A robot's load platform has two levels, and this is the lower one. It rests on four posts above an open gap through which a laser scanner looks. Origin on the robot's axis, y to the rear, z from the floor.

- Posts: 40 mm tubes with a 24 bore, tops at z = 290, at (±120, 7) and (±82, 130); each has three M4 threads on a radius of 16.
- The scanner is 75 across, and its top reaches z = 286 below (0, -145). Nothing may hang under the plate there.
- The upper plate stands on M4 spacers at radius 180 (four, on the axes) and at (0, ±90), and on M6 bosses at (±135, ±90).
- A light ring with an inside radius of 222 must be centred.
- Cables rise through the front posts. In their bores, 7.2 from the post's axis, lie screws with 8.5 mm heads.
- Four more screws, heads 9 across, lie below at radius 202, 55 degrees to each side of front and rear. They and the two in the bores hold the deck on which the posts stand.
- An emergency stop button, keyed against turning, sits in a 16 mm panel hole over the rear post at (-82, 130), and an Ethernet socket with a 10 mm thread at (80, 132), over the other. Their leads run down through these posts.
- Two ribs stand on the plate at x = ±98.5, each on three M3 screws from below, at y = -166, -41 and 84.
- M3 screws from above hold the walls of a recess that opens through the upper plate, at x = ±17 and ±63, y = 90 and 174. An M3 peg stands at (88, 123).
- Payload 60 kg; separate ribs take the bending. 1,000 a year.

With the bending left to the ribs, the plate only ties posts, spacers and bosses together, so 3 mm steel is enough. It is a 450 mm disc cut by laser, then drilled and tapped in a jig.

The screws up into the spacers are countersunk from below. One lies over the scanner, where a raised head would use up most of the 4 mm gap.

Over each front post there is a 23 mm hole. It passes the cables, and a key for the screw inside the post, whose head reaches 11.4 mm from the axis. Four 11 mm holes give a driver the same way down to the screws at radius 202. This level, with its posts and the deck under them, can therefore be lowered on as one unit and fastened from above. The upper plate would cover these holes, so it goes on afterwards.

Eight holes at radius 219.5 take 4 mm pins, which centre the light ring with 0.5 mm of play. The rim is chamfered by 0.3 mm, because hands meet it. The two 23 mm holes have the same 0.3 mm chamfer on both faces, because sharp edges could cut into the cables.

The model, in CadQuery:

```python
"""Ring plate."""

import math
import cadquery as cq


def corners(x, y, about=(0, 0)):
    return [(about[0] + i * x, about[1] + j * y) for i in (1, -1) for j in (-1, 1)]


def circle_of(radius, count, start=0, about=(0, 0)):
    turns = [math.radians(start + k * 360 / count) for k in range(count)]
    return [(about[0] + radius * math.cos(t), about[1] + radius * math.sin(t)) for t in turns]


PLATE_T = 3
CLEAR = {3: 3.4, 4: 4.5, 5: 5.5, 6: 6.6}  # ISO 273, medium
SINK_D = 9  # countersink for ISO 10642 M4
EDGE_BREAK = 0.3  # on the rim, which hands meet, and on the holes that pass cables
RADIUS, WALL = 225, 3
END_HALF = math.radians(55)  # from front or rear to the screws at radius 202
UPRIGHT_SCREW_R = 202
DECK_SCREWS = corners(UPRIGHT_SCREW_R * math.sin(END_HALF), UPRIGHT_SCREW_R * math.cos(END_HALF))
SUSPENSION_X = 120
RING_Z = 290
RING_TOP = RING_Z + PLATE_T
POST_BORE = 24
SIDE_POSTS, REAR_POSTS = [(SUSPENSION_X, 7), (-SUSPENSION_X, 7)], [(82, 130), (-82, 130)]
POST_SCREWS = [point for post in SIDE_POSTS + REAR_POSTS for point in circle_of(16, 3, 90, post)]
STOP_AT = REAR_POSTS[1]
STOP_THREAD = 16
STOP_KEY = (1.7, 9.8)
HOST_AT = (80, 132)  # Ethernet socket in the recess floor, over a hollow post
SLOT_Y = 132
SLOT_W = 66
LINER_FOOT_X = 40
LINER_SCREWS = [
    point for way in (1, -1) for point in corners(23, SLOT_W / 2 + 9, (way * LINER_FOOT_X, SLOT_Y))
]
SOCKET_THREAD = 10
RIB_SCREWS = [(way * 98.5, -41 + 125 * k) for way in (1, -1) for k in (-1, 0, 1)]
SPACERS, BOSSES = circle_of(180, 4) + [(0, -90), (0, 90)], corners(135, 90)
RING_PINS = circle_of(RADIUS - WALL - 2.5, 8)
PIN_D = 4
LONG_PEG = corners(18.5, 30, (106.5, 93))[-1]

plate = (
    cq.Workplane("XY", origin=(0, 0, RING_TOP))
    .circle(RADIUS)
    .extrude(-PLATE_T)
    .pushPoints(SIDE_POSTS)
    .hole(POST_BORE - 1)  # cables pass here, so these are cut before the edges are broken
    .faces("|Z")
    .edges()
    .chamfer(EDGE_BREAK)
)

plate = (
    plate.pushPoints([STOP_AT])
    .hole(STOP_THREAD + 0.2)
    .pushPoints([(STOP_AT[0], STOP_AT[1] - STOP_KEY[1] / 2)])
    .rect(*STOP_KEY)
    .cutBlind(-PLATE_T)
    .pushPoints([HOST_AT])
    .hole(SOCKET_THREAD + 0.2)
    .pushPoints(RIB_SCREWS)
    .hole(CLEAR[3])
    .pushPoints(DECK_SCREWS)
    .hole(SINK_D + 2)  # a driver reaches the deck's screws here
    .pushPoints(POST_SCREWS)
    .hole(CLEAR[4])
    .pushPoints(BOSSES)
    .hole(CLEAR[6])
    .pushPoints(RING_PINS)
    .hole(PIN_D)
    .pushPoints(LINER_SCREWS + [LONG_PEG])
    .hole(3)
)

# countersunk from below
plate = (
    plate.faces("<Z")
    .workplane(origin=(0, 0, RING_Z))
    .pushPoints(SPACERS)  # one lies over the lidar
    .cskHole(CLEAR[4], SINK_D, 90)
)

result = plate
```
